A seated exhibition robot is bolted to this plate at the top of its steel pedestal. Datum: middle of the pedestal's front edge, top face; x across, y back, z up.

- The frame leaves an opening from x −145 to 145 and y 35 to 175, between 35 mm square steel tubes whose tops are at z 0.
- The robot's base lies on z 0, over y 28 to 128. It is 10 mm thick, with 9 mm holes at x ±95, y 55 and 115, and is bolted from above.
- Cables rise through a slot in that base, 64 x 32 mm, centred at (0, 104).
- A 0.9 kg loudspeaker hangs below from two M5 threads at x 42, y 65 and 125. Nothing may stand above z 0.
- An M4 earth lug is fitted from below.
- Load: 480 N of weight and a forward moment of 250 N m.
- Dry indoor use; two a year.

The plate must turn four bolt loads into the frame without a nut to hold underneath. I cut it by laser from 8 mm mild steel, 288 x 138 mm, and it is welded to the tubes on all four sides. A welded frame can easily close in by 1 mm, and a plate of the opening's full 290 x 140 mm then won't go in. This size leaves a gap of 1 mm on each side for the weld to fill. On top the weld must be ground flush, since the robot's base lies there.

The rear bolts share 250 / 0.06 = 4.2 kN, about 2.1 kN each, and stand 50 mm from the side tubes. That bends the plate with 104 N m. Beside the cable slot 106 mm of width is left, so the stress is about 92 MPa against a yield of 235.

Eight millimetres also gives the M8 threads one diameter of length. The slot repeats the base's, so that plugs pass both. The loudspeaker's holes are countersunk from above, since the base covers them. The M4 earth thread is at (−70, 160), behind the base, where its screw stays free.

The part in FreeCAD (millimetres):

```python
"""Seat plate."""

import FreeCAD as App
import Part
from FreeCAD import Vector

PEDESTAL_W = 360
CLEAR = {2: 2.4, 2.5: 2.9, 3: 3.4, 4: 4.5, 5: 5.5, 6: 6.6, 8: 9}
Z = Vector(0, 0, 1)


def grid(xs, ys, zs):
    return [Vector(x, y, z) for x in xs for y in ys for z in zs]


def both(v):
    return (v, -v)


def drill(points, way, d, depth):
    return [Part.makeCylinder(d / 2, depth, p, way) for p in points]


def countersink(points, way, d, depth):
    r, head = CLEAR[d] / 2, 1.12 * d
    sink = head - r
    return [
        Part.makeCone(head, r, sink, p, way).fuse(Part.makeCylinder(r, depth - sink, p + way * sink, way))
        for p in points
    ]


def windows(spans, width, depth):
    """Slots along x down through a plate, each from one centre to another."""
    r = width / 2
    slots = []
    for (x1, y), (x2, _) in spans:
        a, b = Vector(x1, y - r, 0), Vector(x2, y - r, 0)
        c, d = Vector(x2, y + r, 0), Vector(x1, y + r, 0)
        outline = Part.Wire([
            Part.LineSegment(a, b).toShape(),
            Part.Arc(b, Vector(x2 + r, y, 0), c).toShape(),
            Part.LineSegment(c, d).toShape(),
            Part.Arc(d, Vector(x1 - r, y, 0), a).toShape(),
        ])
        slots.append(Part.Face(outline).extrude(Z * -depth))
    return slots


BASE_T = 10
SEAT_BOLTS = grid(both(95), (55, 115), [BASE_T])
LOOM_Y = 104
LOOM_SLOT, LOOM_SLOT_W = [((-16, LOOM_Y), (16, LOOM_Y))], 32  # in seat and base; the looms' plugs pass it, so the robot lifts off with its harness
POST = 35
OPENING_W = PEDESTAL_W - 2 * POST
SEAT_PLATE_D, SEAT_PLATE_T = 140, 8  # the opening's depth, and the plate's thickness
WELD_GAP = 1  # on each side: a welded frame can close in, and the weld fills what is left
SPEAKER_AT = Vector(42, 42, 480)
SPEAKER_SCREWS = grid([SPEAKER_AT.x], (65, 125), [0])
EARTH_STUD = Vector(-70, 160, -SEAT_PLATE_T)


def make_seat_plate():
    width = OPENING_W - 2 * WELD_GAP
    plate = Part.makeBox(
        width, SEAT_PLATE_D - 2 * WELD_GAP, SEAT_PLATE_T,
        Vector(-width / 2, POST + WELD_GAP, -SEAT_PLATE_T),
    )
    holes = drill([p - Z * BASE_T for p in SEAT_BOLTS], -Z, 8, SEAT_PLATE_T)
    holes += windows(LOOM_SLOT, LOOM_SLOT_W, SEAT_PLATE_T)
    holes += drill([EARTH_STUD], Z, 4, SEAT_PLATE_T)
    holes += countersink(SPEAKER_SCREWS, -Z, 5, SEAT_PLATE_T)
    return plate.cut(holes).removeSplitter()


result = make_seat_plate()
Part.show(result)
```
